Design the bar that carries a benchtop instrument's deck on its feet. Two are used, one near the front and one near the back, each running from left to right under the deck. At 300 instruments a year that makes 600 bars.

The deck is a 4 mm aluminium plate with skirts folded down at its edges. Its underside must stand 44 mm above the bench. Between the bends at the two ends the underside is flat for 898 mm, and the skirts hang 26 mm below it. The bar should stay hidden behind them.

Three rubber feet, 38 mm across and 19 mm high under load, go under each bar: one at mid-length and one 347 mm to either side. Each has an M6 stud 10 mm long.

The instrument weighs 49 kg, and up to two thirds of it can rest on one bar. Benches are uneven, so assume that the middle foot may not touch. Spilt water and ethanol can reach the bar.

The height is settled first: 44 mm less a 19 mm foot leaves 25 mm, which also stays 1 mm inside the skirt. A width of 40 mm gives the 38 mm foot a full seat.

I checked that section with the middle foot off the bench. Two thirds of the weight is 320 N, on a span of 694 mm. With I = 40 x 25³/12 = 52,000 mm⁴, the sag is 320 x 694³/(48 x 69,000 x 52,000), about 0.6 mm, even without help from the deck. A bar half as deep would sag eight times as much.

So a solid 40 x 25 mm bar of 6061-T6 will do, sawn to 896 mm. That leaves 1 mm at each end before the deck's bends begin. It is welded to the aluminium deck and powder-coated with it.

The only machining is three M6 holes from below. They are threaded 12 mm deep for the 10 mm studs, and stay blind so that no hole opens against the deck.

The model, in build123d:

```python
"""Stiffener."""

from build123d import *

CUT = Mode.SUBTRACT
UNF = 6.35  # 1/4-28 flat-bottom port
PITCH = {3: 0.5, 4: 0.7, 5: 0.8, 6: 1, UNF: 0.907, 8: 1.25, 12: 1.5}
CORE = {3: 2.5, 4: 3.3, 5: 4.2, 6: 5, UNF: 5.5, 8: 6.8, 12: 10.5}
BASE_W = 914
STIFFENER = (40, 25)
STIFFENER_L = 896
FOOT_Y = (110, 457, 804)
FLIP = Rot(180, 0, 0)


def span(size):
    return size if isinstance(size, tuple) else (-size / 2, size / 2)


def block(x, y, z, mode=Mode.ADD):
    """Each size is (from, to), or a length about the origin."""
    spans = [span(s) for s in (x, y, z)]
    with Locations(tuple(sum(s) / 2 for s in spans)):
        Box(*[abs(b - a) for a, b in spans], mode=mode)


def boss(d, z, places=(Pos(),), origin=Pos(), mode=Mode.ADD):
    with Locations(*[origin.inverse() * p * Pos(0, 0, sum(z) / 2) for p in places]):
        Cylinder(d / 2, abs(z[1] - z[0]), mode=mode)


def hole(d, z, places=(Pos(),), origin=Pos()):
    boss(d, z, places, origin, CUT)


def thread(d, depth, places=(Pos(),), origin=Pos(), blind=True):
    hole(d, (-depth, 0), places, origin)
    if blind:
        hole(CORE[d], (-depth - 3 * PITCH[d], 0), places, origin)


with BuildPart() as part:
    block(STIFFENER[0], STIFFENER_L, (0, STIFFENER[1]))
    thread(6, 12, [Pos(0, y - BASE_W / 2) * FLIP for y in FOOT_Y])

result = part.part
```
